- Job: the middle of a servo motor's housing. It holds the stator, joins the two end pieces in line and carries heat outward.
- Datum: its front face, on the motor's axis. The rear end piece seats 132 mm behind it.
- Front end piece: spigot 81.46 mm across, 8 mm long, O-ring 4 mm from its root.
- Rear end piece: spigot 82.96 mm, otherwise the same. A 3 mm dowel stands 2.5 mm out of its face, at the bottom, 44.9 mm from the axis.
- Stator: steel stack 82.44 mm across, bonded in from 34 to 104 mm. A notch 3.1 mm wide and 1.5 mm deep runs along its bottom. It must line up with the dowel.
- Four 4 mm rods on a 98.4 mm circle pass outside and squeeze the tube with 6.4 kN in all.
- Torque from the stator: 4.1 N m peak.
- Dust and oil splash; 1,500 a year.

The stack is steel, so the tube is too: both grow alike and the bond line stays as it was. Mild steel tube of 88.9 mm is a stock size and passes 2.75 mm inside the rods.

The bores step up toward the rear: 81.5, 82.5 and 83 mm. The stack therefore enters from the rear without scraping the rear register, and stops on a 0.5 mm shoulder at 34 mm. The seat leaves 0.06 mm on the diameter for the bond. All three bores are turned in one chucking, which keeps the end pieces in line with the stator. Tapered mouths lead the O-rings in.

A 3 mm cross hole at 98 mm takes a dowel for the stack's notch. In line with it, a keyseat 3.1 mm wide opens at the rear face. Its floor lies 0.45 mm clear of the end piece's dowel, so only the flanks locate. It leaves 1.45 mm of wall over the register.

At its rear face the tube carries about 10 MPa (6,400 N on 665 mm²). Paint protects the outside.

CAD program (build123d, mm):

```python
"""Body tube. z runs backward from its front face, with y up.

STACK_Z and STATOR_PIN_Z count from the motor's mounting face, which lies FLANGE_T ahead of the tube's front face.
"""

import math
from build123d import *

LEAD_IN = 0.5
DOWEL_D = 3
DOWEL_PLAY = 0.1
DATUM_ANGLE = 270  # the bottom, where both dowels lie
FLANGE_T = 10
TUBE_D, TUBE_L = 88.9, 132
TUBE_FRONT_BORE, TUBE_REAR_BORE, TUBE_REAR_DEPTH = 81.5, 83, 10
STATOR_PIN_Z = 108
TUBE_KEYSEAT_L = 4.5
TUBE_KEYSEAT_DEPTH = 1.5
STATOR_D = 82.5
STACK_Z = 44
NOTCH_W = DOWEL_D + DOWEL_PLAY


def polar(r, angle):
    return r * math.cos(math.radians(angle)), r * math.sin(math.radians(angle))


def outline(points, plane=Plane.XY):
    """A face from its corners; a third number rounds that corner."""
    with BuildSketch(plane, mode=Mode.PRIVATE) as sketch:
        Polygon(*[p[:2] for p in points], align=None)
        for x, y, radius in (p for p in points if len(p) == 3):
            fillet(sketch.vertices().sort_by_distance((x, y, 0))[0], radius)
    return sketch.sketch


def half_section(points):
    """The (radius, z) outline of a round piece, to be revolved about z."""
    return outline(points, Plane.XZ)


def radial(z, angle, r):
    """On a round face at that radius, with z pointing outward and x along the shaft."""
    return Plane((*polar(r, angle), z), (0, 0, 1), (*polar(1, angle), 0))


def tube_bore():
    """From the rear mouth to the front one: rear register, stator seat, shoulder, front register."""
    rear, seat, front, shoulder = TUBE_REAR_BORE / 2, STATOR_D / 2, TUBE_FRONT_BORE / 2, STACK_Z - FLANGE_T
    return [(rear + LEAD_IN, TUBE_L), (rear, TUBE_L - 2 * LEAD_IN), (rear, TUBE_L - TUBE_REAR_DEPTH), (seat, TUBE_L - TUBE_REAR_DEPTH - 3 * LEAD_IN),
            (seat, shoulder), (front, shoulder), (front, 2 * LEAD_IN), (front + LEAD_IN, 0)]


with BuildPart() as tube:
    revolve(half_section([(TUBE_D / 2, 0), (TUBE_D / 2, TUBE_L), *tube_bore()]), Axis.Z)
    with Locations(radial(STATOR_PIN_Z - FLANGE_T, DATUM_ANGLE, TUBE_D / 2)):
        Hole(DOWEL_D / 2, TUBE_D - STATOR_D)
    with BuildSketch(radial(TUBE_L, DATUM_ANGLE, TUBE_D / 2 - TUBE_KEYSEAT_DEPTH)):
        SlotOverall(2 * TUBE_KEYSEAT_L, NOTCH_W)
    extrude(amount=NOTCH_W, mode=Mode.SUBTRACT)

result = tube.part
```
